We need a fixed axle that crosses a palm-sized tracked robot, carries a free-running chain wheel at each end and ties the two side boards together. Measure from the robot's middle.

- The boards are 0.8 mm thick, with inner faces at 7.1 mm each side and 1.0 mm holes. The axle is soldered to those inner faces, and must hold them apart.
- Running parts with 1.0 mm bores fill the space outside each board, up to 14.9 mm. They need 0.1 mm of room beyond that.
- A plastic retainer, bore 0.8 mm and 1.8 mm deep, is pressed on each end.
- The chain's centre is at 14.2 mm. Its two runs together pull sideways with up to 5 N when a track jams.

Use is indoors and dry. We build 12 robots a year with two axles each, so 24.

The axle has to space, carry and retain, so I give it three diameters in one piece of turned 42CrMo4.

The middle is 1.5 mm thick and 14.2 mm long. Its shoulders meet the boards' inner faces and set their distance. Outside it, 0.96 mm journals pass through the boards and carry the wheels with 0.04 mm of play.

Each journal ends at 15.0 mm in a shoulder. The retainer is pressed home against it, so the end play is set without a gauge. The necks are 0.81 mm across before knurling and 1.8 mm long, with 0.1 mm chamfers to start the press. Total length is 33.6 mm.

The worst bending is at the middle's shoulder: 5 N × 7.1 mm on a 0.96 mm section gives about 400 MPa, which this steel carries. Nickel plating lets the axle take solder.

The part in OpenSCAD (millimetres):

```openscad
// Wheel axle. It stands on one end at z = 0; the robot's middle is at z = 16.8.

$fn = 96;

PCB = 0.8;
SIDE_Y = 7.9;
HUB_PLAY = 0.1;
BORE = 1.0;  // of gears and wheels; also the axles' holes in the boards, which are drilled at once and left unplated
RUN_PLAY = 0.04;
SPACER_D = 1.5;
KNURL_FIT = 0.01;
WHEEL_NECK_D = 0.8;
LEAD_IN = 0.1;
POCKET_AT = 7.0;
RING_LENGTH = 1.8;
WHEEL_AXLE_END = POCKET_AT + HUB_PLAY + RING_LENGTH;

// A round piece from its half section (radius, z).
module turned(profile) {
    rotate_extrude()
        polygon(profile);
}

// Outside of an axle from its tip down: the knurled neck, the retainer's shoulder at end, and the journal back to start.
function journal(diameter, start, end, neck, seat) =
    let (r = (neck + KNURL_FIT) / 2)
    [
        [r - LEAD_IN, end + seat],
        [r, end + seat - LEAD_IN],
        [r, end],
        [diameter / 2, end],
        [diameter / 2, start]
    ];

WHEEL_AXLE = concat(
    journal(BORE - RUN_PLAY, SIDE_Y - PCB, SIDE_Y + POCKET_AT + HUB_PLAY, WHEEL_NECK_D, RING_LENGTH),
    [[SPACER_D / 2, SIDE_Y - PCB]]
);
WHEEL_AXLE_LENGTH = 2 * (SIDE_Y + WHEEL_AXLE_END);

half = WHEEL_AXLE_LENGTH / 2;

turned(concat(
    [[0, 0]],
    [for (p = WHEEL_AXLE) [p[0], half - p[1]]],
    [for (i = [len(WHEEL_AXLE) - 1 : -1 : 0]) [WHEEL_AXLE[i][0], half + WHEEL_AXLE[i][1]]],
    [[0, 2 * half]]
));
```
